The top closes a display cabinet, ties its two sides together and holds the upper ends of its doors. Datum: centre of the body's upper rim, z = 0; x to the right, y to the rear.

- Body: 800 x 400 mm; the top should end flush with it.
- Side rails: flat upper faces at z = 0, inner faces at x = ±380, with M5 nuts at y = ±115, z = -9. Screws go in from inside the cabinet.
- Back: its upper flange lies at z = 0, with M5 screws from below at x = ±70 and ±300, y = 188.
- Door pins: 6 mm, axes at x = ±365.2, y = -191.3, rising to z = 5.8. The doors' weight pulls them toward the middle. An open door pushes one sideways with 660 N; a 1.5 mm plate, welded on later, backs the steel there.
- Welded on later: four M5 nuts, 9 mm square, above the back's screws, a hat section 748 x 64 x 15 mm under the middle, 20 mm square guides under the front corners at x = ±388, y = -188, and a 160 mm wide door catch at the front, which brings in 120 N, 13 mm below the rim.
- Loads: 20 kg spread evenly with 3 mm of sag at most; lifted with 80 N a corner.
- 3,000 a year; no large dies.

A flat sheet of this size would sag, so the top is a tray: 0.8 mm DC01 with all four edges folded down 20 mm and in again by 20. The depth leaves room for the hat section inside. At 3,000 a year it is laser cut and folded on a press brake, then powder coated with its fittings welded on.

The end lips lie on the side rails, and each turns down again by 18 mm against the rail's inner face, where two screws hold it sideways. The rear lip takes four screws from below. All these holes are 5.8 mm, so that the body can be squared.

The front lip has two 6.4 mm pivot holes at x = ±365.4. They stand 0.2 mm outside the pin axes, so a pin pulled inward rests on its true axis. An open door's 660 N bears on lip and plate together, at about 48 MPa. Spread over 160 mm, the catch's push bends this lip to about 94 MPa.

The end lips stop 70 mm short of front and rear to let the brake's punch in.

The model, in FreeCAD:

```python
"""Top. Here z = 0 is its upper face, 20 above the body's rim, from which the brief measures."""

import math

import FreeCAD as App
import Part
from FreeCAD import Vector

BOTH = (-1, 1)
WIDTH = 800
DEPTH = 400
EDGE = 20  # folded edge of the top and the shelves
SHEET = 0.8  # thickness of panels and frames
BEND = 2 * SHEET  # outside radius of a fold
CORNER = 2  # radius at the corners of fittings
M5_CLEAR = 5.8
TUBE = 20
LEG_X = 388
LEG_Y = 188
SOCKET = TUBE / 2 + 0.5  # half the hollow of a post, with play for the folds and the coat
POST = SOCKET + SHEET  # half the width of a post
FLOOR_D = 350
TOP_LIP, TOP_SCREW_Y, TOP_SCREW_DROP = 20, 115, 9
TOP_RAIL_X = WIDTH / 2 - TOP_LIP - LEG_X  # the top's end lips turn down on this face of the top rails, and are screwed sideways
LIP_NOTCH = 70  # a tray's end lips stop short to let the brake's punch in
CORNER_GAP = 0.3
BACK_SCREW_X = (70, 300)
SIDE_GAP, CENTRE_GAP = 4, 4
DOOR_W = LEG_X - POST - SIDE_GAP - CENTRE_GAP / 2
DOOR_T = 18
MAGNET_H = 4.5
DOOR_X = (DOOR_W + CENTRE_GAP) / 2
DOOR_Y = -FLOOR_D / 2 - MAGNET_H - SHEET - DOOR_T  # front face, shut against the magnets
PIVOT_IN, PIVOT_BACK = 7.5, 7  # from the door's edge and face
PIVOT_X, PIVOT_Y = DOOR_X + DOOR_W / 2 - PIVOT_IN, DOOR_Y + PIVOT_BACK
PIN_D = 6
PIN_HOLE = 6.4
PIVOT_SET = (PIN_HOLE - PIN_D) / 2  # each pivot hole stands off the axis by its play, so that the door's weight pulls it square


def box(w, d, h, x, y, z):
    """Box centred on a point."""
    return Part.makeBox(w, d, h, Vector(x - w / 2, y - d / 2, z - h / 2))


def folded(w, h, lip, length):
    """Sheet folded down and in at two edges, with its face at z = 0."""
    def bar(width, height, radius):
        block = box(width, length, height, 0, 0, -h / 2)
        return block.makeFillet(radius, [e for e in block.Edges if e.BoundBox.YLength > 1])

    opening = box(w - 2 * lip, 2 * length, 2 * BEND, 0, 0, -h)
    return bar(w, h, BEND).cut(bar(w - 2 * SHEET, h - 2 * SHEET, SHEET)).cut(opening)


def tray(w, d, h, lip):
    """Sheet with its face at z = 0 and four edges folded down and in."""
    ends = folded(w, h, lip, d - 2 * BEND)
    for s in BOTH:
        ends = ends.cut(box(w + 2, 2 * LIP_NOTCH, 2 * BEND, 0, s * d / 2, -h))
    sides = folded(d, h, lip, w - 2 * BEND).rotated(Vector(0, 0, 0), Vector(0, 0, 1), 90)

    # the walls run on to close the corners
    wall_h = h - 2 * BEND
    side_walls = [box(w, SHEET, wall_h, 0, s * (d - SHEET) / 2, -h / 2) for s in BOTH]
    end_walls = [
        box(SHEET, d - 2 * (SHEET + CORNER_GAP), wall_h, s * (w - SHEET) / 2, 0, -h / 2)
        for s in BOTH
    ]
    # and down beside the end lips
    foot_d = LIP_NOTCH - 2 * (SHEET + CORNER_GAP)
    wall_feet = [
        box(SHEET, foot_d, BEND, s * (w - SHEET) / 2, t * (d - LIP_NOTCH) / 2, -h + BEND / 2)
        for s in BOTH
        for t in BOTH
    ]
    return ends.multiFuse([sides] + side_walls + end_walls + wall_feet).removeSplitter()


flange_x = LEG_X + TOP_RAIL_X
flange_z = -EDGE - 2 * TOP_SCREW_DROP
flange_y = DEPTH / 2 - LIP_NOTCH


def flange_bend(radius):
    """Quarter circle from the flange's upright to its flat."""
    centre = Vector(flange_x + SHEET, -flange_y, -EDGE - SHEET)
    mid = radius * math.sqrt(0.5)
    return Part.Arc(
        centre + Vector(-radius, 0, 0),
        centre + Vector(-mid, 0, mid),
        centre + Vector(0, 0, radius),
    ).toShape()


def flange_lines(*points):
    return Part.makePolygon([Vector(x, -flange_y, z) for x, z in points]).Edges


profile = Part.Wire(
    flange_lines((flange_x, flange_z), (flange_x, -EDGE - SHEET))
    + [flange_bend(SHEET)]
    + flange_lines(
        (flange_x + SHEET, -EDGE),
        (LEG_X, -EDGE),
        (LEG_X, -EDGE + SHEET),
        (flange_x + SHEET, -EDGE + SHEET),
    )
    + [flange_bend(BEND)]
    + flange_lines(
        (flange_x - SHEET, -EDGE - SHEET),
        (flange_x - SHEET, flange_z),
        (flange_x, flange_z),
    )
)
flange = Part.Face(profile).extrude(Vector(0, 2 * flange_y, 0))
flange = flange.makeFillet(
    2 * CORNER,
    [e for e in flange.Edges if e.BoundBox.ZMax < flange_z + 0.01 and e.Length < BEND],
)

flange_holes = [
    Part.makeCylinder(
        M5_CLEAR / 2,
        WIDTH,
        Vector(-WIDTH / 2, e * TOP_SCREW_Y, -EDGE - TOP_SCREW_DROP),
        Vector(1, 0, 0),
    )
    for e in BOTH
]
pivot_holes = [
    Part.makeCylinder(
        PIN_HOLE / 2, 2 * BEND, Vector(s * (PIVOT_X + PIVOT_SET), PIVOT_Y, -EDGE - BEND)
    )
    for s in BOTH
]
back_holes = [
    Part.makeCylinder(M5_CLEAR / 2, 2 * BEND, Vector(s * x, LEG_Y, -EDGE - BEND))
    for s in BOTH
    for x in BACK_SCREW_X
]

top = tray(WIDTH, DEPTH, EDGE, TOP_LIP)
top = top.fuse(flange).fuse(flange.mirror(Vector(0, 0, 0), Vector(1, 0, 0)))
for hole in flange_holes + pivot_holes + back_holes:
    top = top.cut(hole)

result = top.removeSplitter()
Part.show(result)
```
